This part ties a lifting carriage to its ball nut. Datum: the screw's axis, and the face on which the nut's flange bears from below.

- Nut: body 70 mm, 88 long; eight M8 on an 85 mm circle, 15° and 45° either side of the x axis.
- Carriage plate: its face is 42 mm in front of the axis. It has holes for M12 at x ±60, 16.75 and 46.75 up, and for 10 mm dowels at x ±42, 31.75 up.
- Two counterweight ropes pull upward with 710 N each, at x ±52, 4.5 in front of the axis. They end in M12 studs that need 20 mm of thread.
- The column's wall is 45 mm behind the axis. Two limit switches in it, at x −60, stand 0.5 mm proud and must sense this part from at most 6 mm.
- The rail seats leave 179 mm of width.

The screw pushes with up to 12 kN either way.

A solid block does all of this without a weld that could warp the nut's seat. I saw it from S235 bar: 150 mm wide, 82.55 mm deep and 63.5 mm high, then bore, ream and tap it.

The depth is set between carriage and wall. With the front at 42 mm, the back lies 40.5 mm behind the axis. It clears the wall by 4.5 mm and passes the switches at 4 mm, inside their range.

The nut's body is centred in a 70 mm bore right through. The push acts 42 mm from the carriage: 12 kN × 42 mm = 504 N m, which puts about 4.8 kN on each M12 of the harder pulled row: the lower one when the screw pushes up. Those threads are 21 mm deep. Pressed dowels fix the position, so the nut can be removed and returned without a new alignment.

The rope threads go 23 mm into the top face, beside the bore, so the studs seat their full 20 mm.

The part in CadQuery (millimetres):

```python
"""Nut bracket."""

import math
import cadquery as cq

BOTH = (-1, 1)


def polar(radius, angle):
    return radius * math.cos(math.radians(angle)), radius * math.sin(math.radians(angle))


def corners(dx, dy, x=0.0, y=0.0):
    return [(x + i * dx / 2, y + j * dy / 2) for i in BOTH for j in BOTH]


def pair(dx, dy, x=0.0, y=0.0):
    return [(x + i * dx / 2, y + i * dy / 2) for i in BOTH]


T10 = 9.53
BAR64 = 63.5
BAR83 = 82.55
LEAD_IN = 0.8
DOWEL_TIGHT = -0.03
DOWEL_SEATED = 21
PITCH = {3: 0.5, 4: 0.7, 5: 0.8, 6: 1, 8: 1.25, 10: 1.5, 12: 1.75, 16: 2}
CARRIAGE_Y, GUIDE_H, PAD_H = 205, 55, 32
RAIL_Y = CARRIAGE_Y - GUIDE_H
WALL_Y = RAIL_Y - PAD_H
SCREW_Y = 163
NUT_D = 70
NUT_BOLTS = [polar(42.5, side + turn) for side in (0, 180) for turn in (-45, -15, 15, 45)]
BRACKET_W, BRACKET_BOLTS, BRACKET_DOWELS = 150, corners(120, 30, 0, BAR64 / 2), pair(84, 0, 0, BAR64 / 2)
ROPE_X = 52
SHEAVE_PITCH_D = 200
AXLE_HEIGHT = 41
SHEAVE_Y = WALL_Y - T10 - AXLE_HEIGHT
ROPE_Y = SHEAVE_Y + SHEAVE_PITCH_D / 2
STUD_SEATED = 20
ROPES = pair(2 * ROPE_X, 0)


def drilled(body, d, at, face, depth):
    """Blind flat-bottomed holes below a face."""
    return body.cut(cq.Workplane(face).pushPoints(at).circle(d / 2).extrude(-depth))


def tapped(body, size, at, face, depth):
    """Blind threads below a face, with the tap drill three pitches deeper."""
    body = drilled(body, size, at, face, depth)
    return drilled(body, round(size - PITCH[size] + 0.01, 1), at, face, depth + 3 * PITCH[size])


front = CARRIAGE_Y - SCREW_Y
bottom_face = cq.Plane(origin=(0, 0, 0), xDir=(1, 0, 0), normal=(0, 0, -1))
front_face = cq.Plane(origin=(0, front, 0), xDir=(-1, 0, 0), normal=(0, 1, 0))
rope_face = cq.Plane(origin=(0, ROPE_Y - SCREW_Y, BAR64), xDir=(1, 0, 0), normal=(0, 0, 1))

# A pilot bore through the plate, with a lead-in on both sides
bracket = (
    cq.Workplane("XY")
    .box(BRACKET_W, BAR83, BAR64, centered=(True, True, False))
    .translate((0, front - BAR83 / 2, 0))
    .cut(cq.Workplane("XY").circle(NUT_D / 2).extrude(BAR64))
    .edges("%CIRCLE")
    .chamfer(LEAD_IN)
)
bracket = tapped(bracket, 8, NUT_BOLTS, bottom_face, 19)
bracket = tapped(bracket, 12, BRACKET_BOLTS, front_face, 21)
bracket = drilled(bracket, 10 + DOWEL_TIGHT, BRACKET_DOWELS, front_face, DOWEL_SEATED + 2)
bracket = tapped(bracket, 12, ROPES, rope_face, STUD_SEATED + 3)

result = bracket
```
